Each steered wheel of an orchard vehicle is turned by a track rod, whose 25 mm wide ball end is held by an M20 bolt between two of these arms. Measured from the kingpin, with x outward and y toward the rod, the bolt stands at x -35, y 190. The arms stand on the inner face of the wheel motor's mounting plate, at x 100. That plate is a ring from radius 100 to 168 about the wheel's axis; one arm is centred on the axis and the other 45 mm from it. The motor's body, 98 mm in radius, fills the ring's bore and reaches inward past the kingpin. The rod can pull or push 25 kN on the pair. Going outward, it lies along x straight ahead, and leans 27° toward +y or 46° toward -y at full lock. Yearly need: 200.

Holding the ball from both sides keeps the bolt in double shear and halves the load to 12.5 kN an arm. Each arm is laser-cut from 20 mm S355, and its 20.5 mm pin hole is drilled.

The two lie 45 mm apart, so 20 mm plates leave exactly the ball's 25 mm. The root runs from y 104 to 158. Lower, it would touch the motor's body, which it clears by 6 mm; higher, the off-centre arm would run off the ring's edge. From there the arm bends inward round the motor to a 30 mm radius eye.

The root is the weakest section. With the rod leaning 27° toward +y, the force passes 114 mm from its middle, so 12,500 x 114 / 9,720 mm³ gives 147 MPa, and direct pull adds 10. Against a yield of 345, which is what S355 has at 20 mm thick, that leaves a margin for the weld and for shocks.

CAD program (OpenSCAD, mm):

```openscad
// Steering arm. Two of them, welded on over a gauge of the ball's width, hold the rod end between them.

$fn = 96;

CLEAR_20 = 20.5;
KNUCKLE_X = 100;
ARM_PIN = [-35, 190];
ARM_T = 20;
EYE_R = 30;
BEND = [20, 104];
BEND_R = 40;
eps = 0.01;

// Where the arm's straight edges meet the eye
upper = ARM_PIN + EYE_R * [sin(24), cos(24)];
lower = ARM_PIN - EYE_R * [sin(45), cos(45)];

// The rounded corner between the lower edge and the foot
turn = atan2(lower.y - BEND.y, BEND.x - lower.x);
bend_centre = BEND + BEND_R * [tan(turn / 2), 1];
bend_steps = 16;

module outline() {
    polygon(concat(
        [[KNUCKLE_X, BEND.y], [KNUCKLE_X, 158], upper, lower],
        [for (i = [0 : bend_steps])
            let (a = 270 - turn * (1 - i / bend_steps))
            bend_centre + BEND_R * [cos(a), sin(a)]]
    ));
    translate(ARM_PIN) circle(r = EYE_R);
}

difference() {
    linear_extrude(height = ARM_T, center = true) outline();
    translate(ARM_PIN) cylinder(d = CLEAR_20, h = ARM_T + 2 * eps, center = true);
}
```
